- Connects two AAA cells in series at one end of a tester's battery bay.
- Datum: the plane through both cell axes, which are 30 mm apart; up is towards the battery door.
- One cell presents its plus nub, 0.7 mm from the sheet's face. The other is reached through a coil spring, 4.6 mm inside, that must stay centred.
- Each side has a plastic slot for 0.4 mm sheet, from 4 mm below the datum to 5.5 mm above. It is 9.5 mm wide at the floor and 9.7 mm at the mouth.
- Between the slots stands a plastic tunnel whose roof is 0.2 mm above the datum. The channel across it has its floor at 1 mm.
- Pushed in from above; must not lift out with the cells.
- Each cell presses with 3.2 N; current 50 mA.
- Quantity: 3,000 a year.

A single stamping avoids a wire and two solder joints between the cells. It has two plates, each 9.6 x 8.5 mm, joined by a strap that crosses the tunnel.

The strap is 3.1 mm high and starts 1.4 mm above the datum, 0.4 mm clear of the channel's floor. Its section is 1.24 mm², ample for 50 mA.

That gap makes room for the 0.4 mm radii under the strap's ends. On a strap that starts level with the channel's floor, they meet the square plastic corners between channel and slots, and hold the link up to 0.4 mm high unless they crush the plastic. Here they end at the floor's level, so the plates can go down to the floors of their slots.

Each plate has a flat-topped pip, 0.7 mm high with 45° walls. One touches the plus nub. The other's 4.4 mm base centres the spring. Both are alike, so one punch shape forms them.

Barbs of 0.25 mm on the plates' sides slope with the push and bite against the pull. Nickel-plated mild steel, 0.4 mm thick, fills the slots and takes solder for the spring.

CAD program (build123d, mm):

```python
"""Link contact."""

from build123d import *

CELL_X = 15
CONTACT_T, CONTACT_W, CONTACT_LOW, CONTACT_HIGH, LINK_LOW, PIP_D, PIP_H = 0.4, 9.6, -4, 4.5, 1.4, 3, 0.7  # the strap starts a corner radius above the channel's floor
TAG_W = 2.4
TAG_L = 4.8
TAG_HOLE = 1
CONTACT_R = 0.4
TOOTH_OUT, TOOTH_FROM, TOOTH_TO = 0.25, -3, -1.5  # barbs that bite into the slots
ON_BASE = (Align.CENTER, Align.CENTER, Align.MIN)


def contact_blank(link):
    """The flat outline of a single contact with its solder tag, or of the link between the cells."""
    with BuildSketch() as blank:
        with Locations((0, CONTACT_HIGH)):
            Rectangle(*((2 * CELL_X, CONTACT_HIGH - LINK_LOW) if link else (TAG_W, CONTACT_HIGH - CONTACT_LOW + TAG_L)), align=(Align.CENTER, Align.MAX))
            with GridLocations(2 * CELL_X, 0, 1 + link, 1):
                Rectangle(CONTACT_W, CONTACT_HIGH - CONTACT_LOW, align=(Align.CENTER, Align.MAX))
        fillet(blank.vertices(), CONTACT_R)
        with GridLocations(2 * CELL_X, 0, 1 + link, 1):
            root, tip = CONTACT_W / 2, CONTACT_W / 2 + TOOTH_OUT
            Polygon((-root, TOOTH_FROM), (root, TOOTH_FROM), (tip, TOOTH_TO), (-tip, TOOTH_TO), align=None)
        if not link:
            with Locations((0, CONTACT_LOW - TAG_L + TAG_W / 2)):
                Circle(TAG_HOLE / 2, mode=Mode.SUBTRACT)
    return blank.sketch


blank = contact_blank(True)
places = [-CELL_X, CELL_X]

with BuildPart() as sheet:
    extrude(blank, amount=CONTACT_T)
    for z, mode in ((CONTACT_T, Mode.ADD), (0, Mode.SUBTRACT)):
        with Locations(*[(x, 0, z) for x in places]):
            Cone(PIP_D / 2 + PIP_H, PIP_D / 2, PIP_H, align=ON_BASE, mode=mode)

result = sheet.part
```
